- The upright at the back of each side frame of a folding wheelchair. It ties two rails together, holds the backrest post and helps to carry the drive wheel.
- Heights are from the lower rail's axis.
- Lower rail, 25 mm, welded on at 0; upper rail, 28 mm, at +190. Both come from the front.
- Anti-tip socket welded to the inboard side, centred at +40.
- Wheel's axle block in front: two M6 screws from the rear at +40 and +70.
- Backrest post: a coated 22 mm tube enters from above, with its foot at +160. Two M6 bolts cross it sideways at +214 and +246.
- Worst wheel load: 716 N upward, 83 mm outboard and 62 mm ahead of this tube's axis.
- Wet pavements and indoor floors.
- 200 a year.

This can be a straight length of stock, so it is sawn from 6061-T6 tube and drilled in a jig.

The wheel load makes a moment of 716 x 83 = 59 N m sideways and 716 x 62 = 44 N m fore and aft, together 74 N m. If this tube took all of it without help from the lower rail, a 28 x 2.8 section would see about 58 MPa, and about 70 MPa where a block screw's hole crosses it. Beside a weld 6061-T6 yields at about 115 MPa, so this load doesn't bend the tube.

That section's 22.4 mm bore nearly fits the backrest post. I ream it to 22.5 mm from the top, 106 mm deep, which ends 6 mm below the post's foot. Reaming comes after welding, because the upper rail is welded on within that length and its heat can pull the bore out of round.

The tube is 282 mm long. It ends 22 mm below the lower rail's axis, which leaves room for the weld, and 14 mm above the upper post bolt. The sideways and fore-and-aft bolt holes are all 6.6 mm.

The model, in FreeCAD:

```python
"""Rear tube. Its foot lies on z = 0, 22 mm below the lower rail's axis; x points to the rear.

REAR_FOOT, REAR_TOP, POST_FOOT and the bolts' heights are measured from the floor, with the lower rail's axis at 260.
"""

import FreeCAD as App
import Part
from FreeCAD import Vector

EX, EY, EZ = Vector(1, 0, 0), Vector(0, 1, 0), Vector(0, 0, 1)
CLEAR = {3: 3.4, 4: 4.5, 5: 5.5, 6: 6.6}

TUBE_D, TUBE_WALL = 28, 2.8  # takes a 22 tube inside
INNER_D = 22
REAR_FOOT, REAR_TOP = 238, 520
POST_BOLTS_Z = (474, 506)
BLOCK_BOLTS_Z = (300, 330)
POST_FOOT = 420


def cross(point, along, d, span):
    """A hole right through a tube whose axis passes through point."""
    return Part.makeCylinder(d / 2, span + 4, point - along * (span / 2 + 1), along)


REAR_TUBE_HOLES = [cross(EZ * (z - REAR_FOOT), EY, CLEAR[6], TUBE_D) for z in POST_BOLTS_Z] + [cross(EZ * (z - REAR_FOOT), EX, CLEAR[6], TUBE_D) for z in BLOCK_BOLTS_Z]
POST_SEAT = Part.makeCylinder((INNER_D + 0.5) / 2, REAR_TOP - POST_FOOT + 6, EZ * (REAR_TOP - REAR_FOOT), EZ * -1)  # takes the coated back post


def make_rear_tube():
    length = REAR_TOP - REAR_FOOT
    tube = Part.makeCylinder(TUBE_D / 2, length)
    tube = tube.cut(Part.makeCylinder(TUBE_D / 2 - TUBE_WALL, length))
    for tool in [POST_SEAT, *REAR_TUBE_HOLES]:
        tube = tube.cut(tool)
    return tube.removeSplitter()


result = make_rear_tube()
Part.show(result)
```
